A rack unit with 117 V electronics needs a lid that lets about 15 W of heat rise out without a fan, yet admits no 12 mm fingertip. The case is 430 mm wide and 280.5 mm deep. From the middle of its front edge, M3 threads wait in the ledges at x = ±206.5, y = 15.5, 139.5 and 263.5 mm, and at (0, 272); the four corner ones are enough to hold it. Near the front it rests on two posts at x = ±70, y = 22 to 24. A 21 mm rubber bumper goes on near the right side, held by an M3 screw and nut. Technicians remove the lid for service and vacuum dust through it. Output is 100 a year, with very little money for tooling.

Heat should leave above whichever part makes it, so the whole sheet is perforated instead of having a few vents. Holes of 4 mm, staggered at 6.4 mm with rows 5.5 mm apart, leave 12.6 / 35.2 = 36% open and stop a finger with a wide margin.

That makes about 3,200 whole holes, slow work for a laser, so a cluster tool in a turret punch makes them in 1.5 mm aluminium 5052-H32.

The pattern runs unbroken to the edges of the 422.4 x 275 mm sheet. Stock perforated sheet could therefore replace punching if it proves cheaper, and the bumper's screw simply uses one of the holes. The price is a scalloped edge that needs careful deburring, and 3.4 mm screw holes that run into neighbouring perforations, so the screws are tightened lightly.

The model, in FreeCAD:

```python
"""Cover. The origin is the middle of its underside, 139.5 mm behind the front edge of the case; y runs to the rear and z up."""

import math
import FreeCAD as App
import Part
from FreeCAD import Vector

M3_CLEAR = 3.4
BODY_W = 430
SIDE_L = 279
SHEET = 1.5
LEDGE_INSET = 8.5
REAR_Y = SIDE_L + SHEET
LEDGE_PITCH = 124
LEDGE_HOLES = [(i * (BODY_W / 2 - LEDGE_INSET), SIDE_L / 2 + k * LEDGE_PITCH) for i in (-1, 1) for k in (-1, 0, 1)] + [(0, REAR_Y - LEDGE_INSET)]
PERF_D, PERF_X, PERF_Y, PERF_COLUMNS, PERF_ROWS = 4, 6.4, 5.5, 66, 50
COVER_W, COVER_L, COVER_T, COVER_Y = PERF_COLUMNS * PERF_X, PERF_ROWS * PERF_Y, 1.5, SIDE_L / 2
COVER_HOLES = [(x, y - COVER_Y) for x, y in LEDGE_HOLES]


def perforations():
    """The cover's staggered holes by (row, column)."""
    return {(row, column): ((column + row % 2 / 2) * PERF_X - COVER_W / 2, row * PERF_Y - COVER_L / 2)
            for row in range(PERF_ROWS + 1) for column in range(PERF_COLUMNS + 1 - row % 2)}


holes = perforations().values()
broken = [(x, y) for x, y in holes if abs(x) > (COVER_W - PERF_D) / 2 or abs(y) > (COVER_L - PERF_D) / 2
          or any(math.dist((x, y), screw) < PERF_D for screw in COVER_HOLES)]

# the edges and the screw holes cut through the pattern where they fall
blank = Part.makeBox(COVER_W, COVER_L, COVER_T, Vector(-COVER_W / 2, -COVER_L / 2, 0))
cutters = [Part.makeCylinder(PERF_D / 2, COVER_T + 2, Vector(x, y, -1)) for x, y in broken]
cutters += [Part.makeCylinder(M3_CLEAR / 2, COVER_T + 2, Vector(x, y, -1)) for x, y in COVER_HOLES]
blank = blank.cut(cutters).removeSplitter()

# the bottom face looks down, so its holes run counter-clockwise seen from above
face = [f for f in blank.Faces if f.CenterOfMass.z < 1e-6][0]
whole = [Part.Wire(Part.Circle(Vector(x, y, 0), Vector(0, 0, 1), PERF_D / 2).toShape())
         for x, y in holes if (x, y) not in broken]
face.cutHoles(whole)

result = face.extrude(Vector(0, 0, COVER_T))
Part.show(result)
```
